- Joins an electric motor to a gearbox and lines up their shafts. Distances run back from the motor's mounting face, along the shaft axis.
- Motor, IEC 71 B5: 160 outside, spigot 110 × 3.5, four M8 bolts with nuts on 130 at 45°. It weighs 7 kg, centred 100 in front of the face.
- Gearbox: flat face 17.5 back with a 37 bore, which must be sealed here. A bearing in that bore begins 24 back.
- Four M5 screws come from the gearbox side and enter 8 mm, at ±38 across and at 7 below and 20 above the axis.
- Gearbox shaft: 25 diameter, ending 4 back; its track for a 25 × 42 × 7 lip seal runs from 5.8 to 23 back.
- Hot oil at up to 0.35 bar.
- 20,000 a year.

The motor's weight puts 70 × 0.1175 = 8.2 Nm on the gearbox joint, so stiffness matters more than strength. A die casting in A380 gives a thin web with ribs at little cost per piece.

The recess is 110.05 across and 4.5 deep, so the 3.5 mm spigot centres the motor without touching bottom. Behind it the web is 3.5 mm thick, with eight ribs; four of them run to the screw bosses. Flat pads on the back seat the motor's nuts.

A 36.95 mm pilot enters the gearbox bore by 5.5 mm and stops 1 mm short of the bearing. Its groove holds a 1.5 mm O-ring in a 1.2 mm gap, a squeeze of 20%. The lip seal's pocket ends 13.5 back, which puts the whole seal over its track.

The rim is turned together with the recess, then centres the piece while the pilot is turned.

The model, in CadQuery:

```python
"""Motor flange. The motor's face is z = 0, the gearbox lies toward -z, and y points up."""

from math import atan2, degrees, radians, tan
import cadquery as cq

MOTOR_FACE = 70
DRAFT = 1.5  # on the die castings
STOCK, BORE_STOCK, CAST_FILLET = 0.5, 0.3, 1  # on their faces, bores and corners
PLAY = 0.05
CHAMFER = 0.5
LEAD_IN = 0.8
SLOPE = tan(radians(DRAFT))
FRONT_BEARING = (25, 37, 7)
INPUT_SEAL = (25, 42, 7)
SCREW = 5
SCREW_CORE = 4.2
TAP_DEPTH = 9.3
DRILL_DEPTH = 10.6
DRILL_POINT = 140
FRONT = 52.5
EAR_R = 6
EAR_X, EAR_Z = 38, (-7, 20)  # flange screws, across and up from the shaft axis
FLANGE_D, FLANGE_THICK, RECESS_D, RECESS, BOLT_CIRCLE, BOLT_HOLE = 160, 6.5, 110 + PLAY, 4.5, 130, 10
SEAL_FLOOR, FLANGE_BACK = 13.5, MOTOR_FACE - FRONT
FLANGE_WEB, FLANGE_RIB, NUT_PAD_R, NECK_R, PILOT, PILOT_BORE = 3.5, 3.4, 9, 24.5, 5.5, 29
O_GROOVE_D = 34.6
O_GROOVE = 2
O_GROOVE_AT = 1.7
EAR_HOLES = [(side * EAR_X, z) for side in (-1, 1) for z in EAR_Z]


def turned(points, corners=()):
    """A solid of revolution; the listed corners of its profile are rounded."""
    profile = cq.Workplane("XZ").polyline(points).close()
    if corners:
        vertices = [
            profile.vertices(cq.selectors.NearestToPointSelector((points[i][0], 0, points[i][1]))).val()
            for i in corners
        ]
        wire = profile.val().fillet2D(CAST_FILLET, vertices)
        profile = cq.Workplane("XZ").newObject([wire]).toPending()
    return profile.revolve(360, (0, 0, 0), (0, 1, 0))


def ring(bore, outside, width, at=0):
    return turned([(bore / 2, at), (outside / 2, at), (outside / 2, at + width), (bore / 2, at + width)])


def screw_core():
    """The tapered lead that the die leaves for an M5 hole."""
    r = SCREW_CORE / 2 - 0.2
    return turned([(0, 0), (r, 0), (r - 2 * DRILL_DEPTH * SLOPE, -DRILL_DEPTH), (0, -DRILL_DEPTH)])


def tapped_hole():
    """A blind M5 hole down from z = 0, with the drill's point."""
    r = SCREW_CORE / 2
    point = r / tan(radians(DRILL_POINT / 2))
    return turned([(0, 0), (SCREW / 2, 0), (SCREW / 2, -TAP_DEPTH), (r, -TAP_DEPTH), (r, -DRILL_DEPTH), (0, -DRILL_DEPTH - point)])


def at_screws(body, z):
    """The body at each flange screw, turned over to point up from z."""
    shape = body.rotate((0, 0, 0), (1, 0, 0), 180).val()
    return (
        cq.Workplane("XY", origin=(0, 0, z))
        .pushPoints(EAR_HOLES)
        .eachpoint(lambda loc: shape.moved(loc), useLocalCoordinates=True)
    )


PILOT_R, PILOT_END, SEAL_R = (FRONT_BEARING[1] - PLAY) / 2, -FLANGE_BACK - PILOT, INPUT_SEAL[1] / 2
RECESS_PROFILE = [(RECESS_D / 2 + CHAMFER, 0), (RECESS_D / 2, -CHAMFER), (RECESS_D / 2, -RECESS), (SEAL_R + LEAD_IN, -RECESS),
                  (SEAL_R, -RECESS - LEAD_IN), (SEAL_R, -SEAL_FLOOR), (PILOT_BORE / 2 - 1, -SEAL_FLOOR)]
PILOT_PROFILE = [(PILOT_R - CHAMFER, PILOT_END), (PILOT_R, PILOT_END + CHAMFER), (PILOT_R, -FLANGE_BACK), (EAR_X + 2 * EAR_R + 2, -FLANGE_BACK)]


def flange_casting():
    r, recess, web, back = FLANGE_D / 2 + STOCK, RECESS_D / 2, -RECESS - FLANGE_WEB, -FLANGE_BACK - STOCK
    pilot, seal, bore, floor = PILOT_R + BORE_STOCK, SEAL_R - BORE_STOCK, PILOT_BORE / 2, STOCK - SEAL_FLOOR
    rib = (
        cq.Workplane("XY", origin=(0, 0, web + 1))
        .center((SEAL_R + recess) / 2 + 2, 0)
        .rect(recess - SEAL_R, FLANGE_RIB)
        .extrude(back - web, taper=2 * DRAFT)
    )
    ribs = cq.Workplane("XY")
    for angle in [degrees(atan2(y, x)) for x, y in EAR_HOLES] + [70, 110, 245, 295]:
        ribs = ribs.union(rib.rotate((0, 0, 0), (0, 0, 1), angle))
    ribs = ribs.intersect(turned([(0, 0), (recess + 1, 0), (recess + 1, web + STOCK), (SEAL_R, back + 2), (0, back + 2)]))

    # flat seats for the motor's M8 nuts
    pad = cq.Solid.makeCone(NUT_PAD_R, NUT_PAD_R + 2, 2)
    pads = (
        cq.Workplane("XY", origin=(0, 0, web))
        .polarArray(BOLT_CIRCLE / 2, 45, 360, 4)
        .eachpoint(lambda loc: pad.moved(loc), useLocalCoordinates=True)
    )

    # screw bosses
    boss = turned([(0, 0), (SCREW, 0), (SCREW + BORE_STOCK, back - web - 1), (0, back - web - 1)])

    return (
        turned([(seal, STOCK - RECESS), (recess - 2 * BORE_STOCK, STOCK - RECESS), (recess - BORE_STOCK, STOCK), (r, STOCK), (r - FLANGE_THICK * SLOPE, -FLANGE_THICK),
                (recess + 5, -FLANGE_THICK), (recess + 3, web), (NECK_R + BORE_STOCK, web), (NECK_R, back), (pilot + BORE_STOCK, back),
                (pilot, back - PILOT), (bore + STOCK, back - PILOT), (bore, floor), (seal - STOCK, floor)], corners=(1, 5, 6, 7, 9, 13))
        .union(ribs)
        .union(pads)
        .union(at_screws(boss, back))
        .cut(at_screws(screw_core(), back))
    )


r = FLANGE_D / 2 + 1
flange = (
    flange_casting()
    .cut(turned([(0, 1), (r, 1), (r, -FLANGE_THICK), (FLANGE_D / 2, -FLANGE_THICK), (FLANGE_D / 2, 0), *RECESS_PROFILE, (0, -SEAL_FLOOR)]))
    .cut(turned([(0, PILOT_END), *PILOT_PROFILE, (r, PILOT_END - 1), (0, PILOT_END - 1)]))
    .cut(ring(O_GROOVE_D, 2 * SEAL_R, -O_GROOVE, -FLANGE_BACK - O_GROOVE_AT))
    .copyWorkplane(cq.Workplane("XY"))
    .polarArray(BOLT_CIRCLE / 2, 45, 360, 4)
    .hole(BOLT_HOLE)
    .cut(at_screws(tapped_hole(), -FLANGE_BACK))
)

result = flange
```
